Lower half of a quadcopter's slide-out battery pack; 200,000 a year. Datum: x from the middle, y toward the tail, z from the ground, in mm.

- Bay: guides at x ±14.15, rails below at z 15.7, front stop at y -21.5, tail end at y 47.8. Two contact blades at x ±2, z 20.5 enter the front by 4.4.
- Inside: pouch cell 25 x 42 x 7.5, its rear end at y 42.4, with foam above and below. Charger board 25.4 x 15 x 0.8, centre y -12.9, underside z 18, with a blade socket 9 wide in front and micro-USB on the left at y -10.3. The blades push the board rearwards.
- A lid closes it at z 22.4; its two screws are at (0, -2.3) and (0, 45.2).
- The body offers a catch wall: front face y 44.4, top z 11.75; its floor is at z 7.5.
- One hand frees and pulls the pack, with about 3 N on the catch, hundreds of times.

Hundreds of openings decide the material: polypropylene stands repeated bending, so the latch can be part of the injection-moulded tray. Walls of 0.75 mm keep the mass down.

The latch is a tongue under the closed floor, 25 mm long, 10 mm wide and tapering from 2.1 to 1.7 mm. At 3 N on its end the root sees 75 N mm, about 10 MPa. Its barb drops 0.7 mm below the top of the catch wall, in front of it, and the floor above stops the tongue before it is overbent. Two ribs tie its root to the floor. The gap over the tongue needs a slide from the tail.

Above the latch's end a shelf reaches out to y 54 with a lip. A finger on it and a thumb below free the pack and pull it in one pinch.

Inside, posts carry the board, and two ribs 0.15 mm behind it take the push of the blades. A cross rib at each end keeps the cell in place. The rim has a step for the lid, and notches for both sockets.

CAD program (build123d, mm):

```python
"""Battery tray."""

import math
from build123d import *

WALL = 0.9
DRAFT = 1.0
FINE_DRAFT = 0.6  # walls, latch, ribs, bosses and notches
LEAD_IN = 0.3
PILOT = 1.1
PILOT_DEPTH = 4.6
BOSS = 3.2
RIB = 1
TAIL = 47.8
THUMB_RECESS = (7.6, 45.3)
PACK_HALF = 13.9
PACK_FRONT = -21.5
PACK_BACK = TAIL
PACK_BOTTOM = 15.8
PACK_SPLIT = 22.4
PACK_WALL = 0.75
PACK_STEP = 0.5
PACK_SCREWS = [(0, -2.3), (0, 45.2)]
POUCH, POUCH_BACK = (25, 42, 7.5), 42.4  # lithium polymer cell 752540
SHELF, SHELF_THICKNESS = (8, 54), 1.3  # half width and end; a finger on it and the thumb under the latch free the pack and pull it
LATCH_ROOT, LATCH_TIP, LATCH_WIDTH, LATCH_BOTTOM = 29, SHELF[1], 10, 11.9  # a tongue under the closed floor, which is its stop; 3 N free it
LATCH_THICKNESS, LATCH_GAP, LATCH_BARB, LATCH_PLAY = (2.1, 1.7), (1.6, 2.2), 0.85, 0.15  # at the root and at the tip
LATCH_RIB_X, LATCH_RIB_FRONT, LATCH_RIB_HEIGHT = 6.4, 20, 1.6
PACK_BOARD, PACK_BOARD_AT = (25.4, 15, 0.8), (0, -12.9, 18)
BOARD_STOP_X, BOARD_STOP_PLAY = 6.5, 0.15  # two ribs behind the board take the push of the blades, and the front wall their pull
SOCKET = (9, 6.5, 3.4)
USB_Y, USB_WIDTH = -10.3, 8.6  # micro-USB B


def both_sides(points):
    """A closed outline from its half on the +x side."""
    return [*points, *[(-x, y) for x, y in reversed(points) if x]]


def outline(points, rounds=None):
    """A polygon; rounds maps a corner's number to its radius."""
    area = sum(a[0] * b[1] - b[0] * a[1] for a, b in zip(points, [*points[1:], points[0]]))
    with BuildSketch() as sketch:
        Polygon(*(points if area > 0 else points[::-1]), align=None)
        for corner, radius in (rounds or {}).items():
            fillet(sketch.vertices().sort_by_distance((*points[corner], 0))[0], radius)
    return sketch.sketch


def rectangle(x0, x1, y0, y1, radius=0):
    corners = [(x0, y0), (x1, y0), (x1, y1), (x0, y1)]
    return outline(corners, dict.fromkeys(range(4), radius) if radius else None)


def circles(spots, diameter):
    with BuildSketch() as sketch:
        with Locations(*spots):
            Circle(diameter / 2)
    return sketch.sketch


def slots(spots, length, width, rotation=0):
    with BuildSketch() as sketch:
        with Locations(*spots):
            SlotOverall(length, width, rotation)
    return sketch.sketch


ACROSS = Plane.YZ  # sketched in (y, z), extruded along x


def prism(sketch, start, end, draft=0, mode=Mode.ADD, plane=Plane.XY):
    """Extrudes a sketch from one level of a plane to another; with draft it narrows on the way."""
    faces = [plane.offset(start) * face for face in sketch.faces()]
    faces = faces if end > start else [-face for face in faces]
    return extrude(faces, amount=abs(end - start), taper=draft, mode=mode)


def turned(points, at=(0, 0, 0), mode=Mode.ADD):
    """Revolves an (r, z) profile about an upright axis."""
    return revolve(Pos(*at) * Plane.XZ.location * outline(points), Axis(at, (0, 0, 1)), mode=mode)


def screw_boss(spots, face, root, depth=PILOT_DEPTH):
    """Bosses that grow from their face to their root, each with a pilot hole and its lead-in."""
    way = math.copysign(1, root - face)
    prism(circles(spots, BOSS + 2 * abs(root - face) * slope(FINE_DRAFT)), root, face, FINE_DRAFT)
    pilot_holes(spots, face, way * depth)


def pilot_holes(spots, face, depth):
    mouth = math.copysign(LEAD_IN, depth)
    for spot in spots:
        turned([(0, 0), (PILOT / 2 + LEAD_IN / 2, 0), (PILOT / 2, mouth), (PILOT / 2, depth), (0, depth)], (*spot, face), Mode.SUBTRACT)


def slope(degrees):
    return math.tan(math.radians(degrees))


PACK_FLOOR = PACK_BOTTOM + PACK_WALL
PACK_BOARD_TOP = PACK_BOARD_AT[2] + PACK_BOARD[2]
PACK_POSTS = [(side * (PACK_BOARD[0] / 2 - 1.6), PACK_BOARD_AT[1] - PACK_BOARD[1] / 2 + 1.6) for side in (1, -1)] + [(1.6 - PACK_BOARD[0] / 2, PACK_BOARD_AT[1] + PACK_BOARD[1] / 2 - 1.6)]
LATCH_CATCH = THUMB_RECESS[1] - WALL - LATCH_PLAY


def pack_plan(distance=0):
    return rectangle(-PACK_HALF + distance, PACK_HALF - distance, PACK_FRONT + distance, PACK_BACK - distance, 1.4 - distance / 2)


def pack_ports():
    """Notches for the contact socket in front and the charging socket at the side."""
    with BuildPart() as ports:
        prism(rectangle(-SOCKET[0] / 2 - 0.15, SOCKET[0] / 2 + 0.15, PACK_FRONT - 1, PACK_FRONT + 1.5), PACK_SPLIT + 1, PACK_BOARD_TOP - 0.1, FINE_DRAFT)
        prism(rectangle(PACK_HALF - 1.5, PACK_HALF + 1, USB_Y - USB_WIDTH / 2, USB_Y + USB_WIDTH / 2), PACK_SPLIT + 1, PACK_BOARD_TOP - 0.6, FINE_DRAFT)
    return ports.part


def latch_gap():
    """Between the latch and the floor, seen from the side; it opens toward the tail."""
    root, tip = (LATCH_BOTTOM + thickness for thickness in LATCH_THICKNESS)
    return outline([(LATCH_ROOT, root), (LATCH_TIP, tip), (LATCH_TIP, tip + LATCH_GAP[1]), (LATCH_ROOT, root + LATCH_GAP[0])], {0: 0.6, 3: 0.6})


half, barb, (shelf, end), shelf_top = LATCH_WIDTH / 2, LATCH_BOTTOM - LATCH_BARB, SHELF, PACK_BOTTOM + SHELF_THICKNESS
with BuildPart() as tray:
    prism(pack_plan(), PACK_SPLIT, PACK_BOTTOM, FINE_DRAFT)
    chamfer(tray.edges().group_by(Axis.Z)[0], 0.4)
    # Shelf for a finger, with a lip to pull on
    prism(outline(both_sides([(shelf, PACK_BACK - PACK_WALL), (shelf, end)]), {1: 2, 2: 2}), PACK_BOTTOM, shelf_top)
    prism(rectangle(-shelf, shelf, PACK_BACK - PACK_WALL / 2, PACK_BACK + 0.15), shelf_top, PACK_SPLIT, FINE_DRAFT)
    prism(slots([(0, end - 0.8)], 2 * shelf - 3, 1.4), shelf_top, shelf_top + 1, 12)
    prism(pack_plan(PACK_WALL), PACK_SPLIT, PACK_FLOOR, FINE_DRAFT, Mode.SUBTRACT)
    prism(pack_plan(PACK_WALL / 2), PACK_SPLIT, PACK_SPLIT - PACK_STEP, mode=Mode.SUBTRACT)
    add(pack_ports(), mode=Mode.SUBTRACT)
    # Latch: a tongue with a barb and a ribbed thumb pad, on a root that two ribs tie to the floor
    with BuildPart():
        prism(rectangle(-half, half, LATCH_ROOT - 1, LATCH_TIP), PACK_BOTTOM, LATCH_BOTTOM, FINE_DRAFT)
        prism(latch_gap(), -half - 1, half + 1, mode=Mode.SUBTRACT, plane=ACROSS)
    prism(rectangle(-LATCH_RIB_X, LATCH_RIB_X, LATCH_ROOT - 2, LATCH_ROOT), PACK_BOTTOM, LATCH_BOTTOM, FINE_DRAFT)
    prism(outline([(LATCH_CATCH - 2.8, LATCH_BOTTOM), (LATCH_CATCH - 0.6, barb), (LATCH_CATCH, barb), (LATCH_CATCH, LATCH_BOTTOM)]), 0.1 - half, half - 0.1, plane=ACROSS)
    prism(slots([(0, LATCH_TIP - 0.8 - 2 * k) for k in range(3)], LATCH_WIDTH - 1, 1.2), LATCH_BOTTOM, LATCH_BOTTOM - 0.6, 20)
    low = PACK_BOTTOM - LATCH_RIB_HEIGHT
    rib = [(LATCH_RIB_FRONT, PACK_BOTTOM), (LATCH_ROOT - 2, LATCH_BOTTOM + 0.2), (LATCH_ROOT, LATCH_BOTTOM + 0.2), (LATCH_ROOT + 6, low), (PACK_BACK, low), (end - 1, PACK_BOTTOM)]
    for side in (1, -1):
        with BuildPart():
            prism(rectangle(side * (LATCH_RIB_X - WALL / 2), side * (LATCH_RIB_X + WALL / 2), LATCH_RIB_FRONT, end), PACK_BOTTOM, LATCH_BOTTOM, FINE_DRAFT)
            prism(outline(rib), -20, 20, mode=Mode.INTERSECT, plane=ACROSS)
    # Seats for the board, a flat stop at each end of the cell, and the lid's bosses
    prism(circles([*PACK_POSTS, (-PACK_POSTS[2][0], PACK_POSTS[2][1])], 1.8), PACK_FLOOR, PACK_BOARD_AT[2], DRAFT)
    for y in (POUCH_BACK - POUCH[1] - 0.3 - RIB, POUCH_BACK + 0.3):
        prism(rectangle(-8, 8, y, y + RIB), PACK_FLOOR, PACK_SPLIT - 2.2, FINE_DRAFT)
    edge = PACK_BOARD_AT[1] + PACK_BOARD[1] / 2 + BOARD_STOP_PLAY
    for x in (BOARD_STOP_X, -BOARD_STOP_X):
        with BuildPart():
            prism(rectangle(x - RIB / 2, x + RIB / 2, edge, POUCH_BACK - POUCH[1] - 0.3 - RIB / 2), PACK_FLOOR, PACK_BOARD_TOP + 2 * LEAD_IN, FINE_DRAFT)
            prism(outline([(edge, PACK_BOARD_TOP), (edge + 2 * LEAD_IN, PACK_BOARD_TOP + 2 * LEAD_IN), (edge, PACK_BOARD_TOP + 2 * LEAD_IN)]), -20, 20, mode=Mode.SUBTRACT, plane=ACROSS)
    prism(rectangle(-1, 1, PACK_SCREWS[1][1] + 1, PACK_BACK - PACK_WALL / 2), PACK_FLOOR, PACK_SPLIT - PACK_STEP, FINE_DRAFT)
    screw_boss(PACK_SCREWS, PACK_SPLIT, PACK_FLOOR)

result = tray.part
```
